- Swivel at one end of a push rod, in the latch of a folding drone arm.
- It turns in a 6 mm cross bore through an aluminium lug 14.4 mm wide. A slot 3.5 mm wide in the lug's middle lets the rod swing about 196 degrees at each fold.
- The rod is 3 mm steel, threaded M3 for 9 mm at this end. It crosses the swivel's axis at mid-length and may stand 3 mm past it.
- The rod's position is set once, at assembly. After that it must not turn, in spite of rotor vibration.
- Push along the rod: up to 760 N.
- Rain and dust reach it, and nobody oils it.
- 900 a year.

A short round pin does this job. I turn it from stainless steel 303, which cuts well and doesn't rust in the lug, and blacken it.

It is 5.96 mm in diameter, 0.04 mm under the bore, and 14 mm long, so its ends stay just inside the lug. Outside the slot about 10 mm of length bears on the aluminium: 760 / (6 x 10) = 13 MPa, low enough to run dry.

An M3 thread goes straight across the middle. The rod screws through it and engages nearly 6 mm, two diameters. A second M3 thread runs in from one end and meets the first. It takes a short set screw with a brass tip, which presses on the rod and locks it without harming its thread. Both ends have 0.4 mm chamfers, so the pin slides into the bore.

CAD program (CadQuery, mm):

```python
"""Sleeve trunnion."""

import math
import cadquery as cq

M3 = 3
M3_CORE = 2.5
LEAD_IN = 0.4
TRUNNION_D = 6
TRUNNION_L = 14
TRUNNION_PLAY = 0.04
ROD_D = 3
LOCK_THREAD, LOCK_DRILL = 6.2, 7  # for the screw that keeps the rod from turning


def blind_thread(thread, drill):
    """What a tapped M3 hole takes away below z = 0: the thread, the rest of the core hole and the drill's point."""
    point = M3_CORE / 2 / math.tan(math.radians(59))
    return (
        cq.Workplane("XZ")
        .polyline([(0, 0), (0, -drill - point), (M3_CORE / 2, -drill), (M3_CORE / 2, -thread), (M3 / 2, -thread), (M3 / 2, 0)])
        .close()
        .revolve(360, (0, 0), (0, 1))
    )


def trunnion_blank(d, hole):
    cross_hole = cq.Workplane("YZ").circle(hole / 2).extrude(d, both=True)
    return (
        cq.Workplane("XY")
        .circle((d - TRUNNION_PLAY) / 2)
        .extrude(TRUNNION_L / 2, both=True)
        .faces("<Z or >Z")
        .edges()
        .chamfer(LEAD_IN)
        .cut(cross_hole)
    )


blank, thread = trunnion_blank(TRUNNION_D, ROD_D), blind_thread(LOCK_THREAD, LOCK_DRILL)
result = blank.cut(thread.translate((0, 0, TRUNNION_L / 2)))
```
